A robot vacuum's roller sits in a housing that pivots up and down. You design the driven end of that housing, 100,000 a year.

Datum: roller axis, on the housing's end face; x rearward, y up, z toward the roller.
- Screw bosses for 2.2 mm screws: (17.5, 19.5), (26.3, -12.5), (-26.3, -12.5).
- The belt pulley's bearing, 10 x 19 x 5 mm, lies from z = -2 to 3. The belt runs outside it.
- The roller's flange, 30 mm across, spans z = 4.5 to 6.9. Hair must not reach the bearing.
- For cleaning, the roller slides 4.6 mm along z and drops out downward. Its 4.4 mm square then ends at z = 4.6.
- Motor on the roller's side, face at z = 0, axis at (-36.6, 13): boss 10.0 mm, two M2.5 threads 16 mm apart, square to the line from the roller axis.
- The pivot is at (-58, 4): a 6.2 mm saddle from z = 0.1 to 3.1.
- Walls: x = -66 in front, x = 31.6 behind, y = 32.5 above, with the deck swinging up 5°.
- Below, a stop at x = -43 to -41, with its top at y = -4.4, ends the deck's drop at 1.5°.

Belt pull reaches 15 N, and a snagged deck puts 17 N on the pivot.

Belt centres, bearing and pivot should not depend on several pieces, so one moulding carries all three. Glass-filled nylon keeps the 2 mm plate stiff under the belt's 15 N.

The bearing sits in a 19.1 mm seat, which leaves room for adhesive, inside a boss of 22.6 mm. A ring round it, 31.2 mm inside at its root, reaches 2 mm over the roller's flange with a gap of 0.7 mm. Hair has to turn twice to get in, except at the bottom, where the ring is open for 22 mm so that the roller's square can drop out. There hair can still reach the bearing, so the plate misses that need. An open bearing would let the hair in among the balls. So the bearing is a 6800-2RS, which has the same size and a rubber seal on each side. Hair stops at the seal, and is picked off when the roller is out. The seals' rubbing costs the motor a little power.

The pivot is a moulded peg, 6 mm across and 5 mm long, cored to 2.4 mm so that it doesn't sink. With 17 N at the saddle's middle, 1.6 mm out, it bends at 17 x 1.6/20.7 = 1.3 MPa.

Holes of 10.2 and 2.7 mm take the motor's boss and screws. The outline runs round all the fixing points with rounded corners, and stays inside the roof and the rear wall at full lift. Its underside is flat at y = -4, where it meets the stop. Everything faces along one axis, so a two-plate mould makes it without slides.

The model, in build123d:

```python
"""Motor plate. x and y lie along and up; z points from the belt toward the roller and starts at the plate's outer face, 2 mm outside the brief's datum."""

import math
from build123d import *

DRAFT = 1.0
FINE_DRAFT = 0.6
SHEET = 2.0
LEAD_IN = 0.4  # chamfer of seats and journals
BOND = 0.1  # play of a seat that is bonded
SMALL_CLEAR = 2.5
ARCH_FOOT = -15.5
TRUNNION = (-58.0, 4.0)
TRUNNION_D = 6.0
PLATE_BELLY = -4.0
ROLLER_MOTOR_AT, ROLLER_MOTOR_PITCH = (-36.6, 13.0), 16.0  # 385 motor, two M2.5 holes
PORTS = ((17.5, 19.5), (26.3, -12.5), (-26.3, -12.5))


def polar(r, angle):
    return r * math.cos(math.radians(angle)), r * math.sin(math.radians(angle))


def rect(x0, x1, y0, y1, r=0.0):
    with BuildSketch() as s:
        with Locations(((x0 + x1) / 2, (y0 + y1) / 2)):
            RectangleRounded(abs(x1 - x0), abs(y1 - y0), r) if r else Rectangle(abs(x1 - x0), abs(y1 - y0))
    return s.sketch


def disc(d, *spots):
    with BuildSketch() as s:
        with Locations(*(spots or [(0, 0)])):
            Circle(d / 2)
    return s.sketch


def outline(*corners):
    """A polygon; a third number rounds that corner."""
    points = [c[:2] for c in corners]
    clockwise = sum(a[0] * b[1] - a[1] * b[0] for a, b in zip(points, points[1:] + points[:1])) < 0
    with BuildSketch() as s:
        Polygon(*(points[::-1] if clockwise else points), align=None)
        for corner in corners:
            if len(corner) == 3:
                fillet(s.vertices().sort_by_distance((*corner[:2], 0))[0], corner[2])
    return s.sketch


def joined(*sketches, less=()):
    with BuildSketch() as s:
        for sketch in sketches:
            add(sketch)
        for sketch in less:
            add(sketch, mode=Mode.SUBTRACT)
    return s.sketch


def prism(sketch, z0, z1, taper=0.0, mode=Mode.ADD, on=Plane.XY):
    """Extrudes the sketch from z0 to z1 along the plane's normal, narrowing toward z1 by so many degrees."""
    way, solids = (0, 0, math.copysign(1, z1 - z0)), []
    for face in sketch.faces():
        with BuildPart() as p:
            extrude(face, abs(z1 - z0), dir=way)
            if taper:
                draft(p.faces().sort_by(Axis.Z)[1:-1], Plane((0, 0, 0), z_dir=way), taper)
        solids.append(on.offset(z0) * p.part)
    add(solids, mode=mode)


def pocket(sketch, z0, z1, taper=0.0, on=Plane.XY):
    prism(sketch, z0, z1, taper, Mode.SUBTRACT, on)


def turn(*corners, mode=Mode.ADD, on=Plane.XY):
    """Revolves an outline of (radius, height) about the plane's normal."""
    with BuildPart() as p:
        revolve(Plane.XZ * outline(*corners), Axis.Z)
    add(on * p.part, mode=mode)


def seat(d, mouth, floor, lead=LEAD_IN):
    """A bore with a lead-in at its mouth."""
    way = math.copysign(1, floor - mouth)
    turn((0, mouth - way * 0.1), (d / 2 + lead + 0.1, mouth - way * 0.1), (d / 2, mouth + way * lead), (d / 2, floor), (0, floor), mode=Mode.SUBTRACT)


def journal(d, root, end, lead=LEAD_IN, on=Plane.XY):
    """A round peg with a lead-in at its end."""
    way = math.copysign(1, end - root)
    turn((0, root), (d / 2, root), (d / 2, end - way * lead), (d / 2 - lead, end), (0, end), on=on)


def moved(spot, by):
    return spot[0] + by[0], spot[1] + by[1]


def plate_outline():
    front = TRUNNION[0] - 5
    return joined(outline((29.6, ARCH_FOOT, 2), (29.6, -8, 3), (21.5, 25.5, 4), (-22, 25.5), (-44, 28, 8), (front, 10, 5), (front, PLATE_BELLY, 4), (-38, PLATE_BELLY), (-29.6, ARCH_FOOT, 2)),
                  less=[disc(SMALL_CLEAR, *PORTS)])


def roller_motor_screws():
    way = math.degrees(math.atan2(ROLLER_MOTOR_AT[1], ROLLER_MOTOR_AT[0]))
    return [moved(ROLLER_MOTOR_AT, polar(ROLLER_MOTOR_PITCH / 2, way + side)) for side in (90, -90)]


with BuildPart() as p:
    prism(plate_outline(), 0, SHEET)
    prism(disc(22.6), SHEET, 6.1, DRAFT)  # seat of the 6800-2RS bearing, whose seals stop the hair that passes the labyrinth's opening
    prism(joined(disc(34.4), less=[disc(31.2), rect(-20, 20, -20, -11)]), SHEET, 8.5, DRAFT)  # labyrinth round the roller's flange
    with Locations(TRUNNION):
        journal(TRUNNION_D, SHEET, SHEET + 5)
    seat(19 + BOND, 0, 5)
    pocket(joined(disc(16), disc(2.4, TRUNNION)), 0, 10, FINE_DRAFT)
    pocket(joined(disc(10.2, ROLLER_MOTOR_AT), disc(2.7, *roller_motor_screws())), 0, SHEET)

result = p.part
```
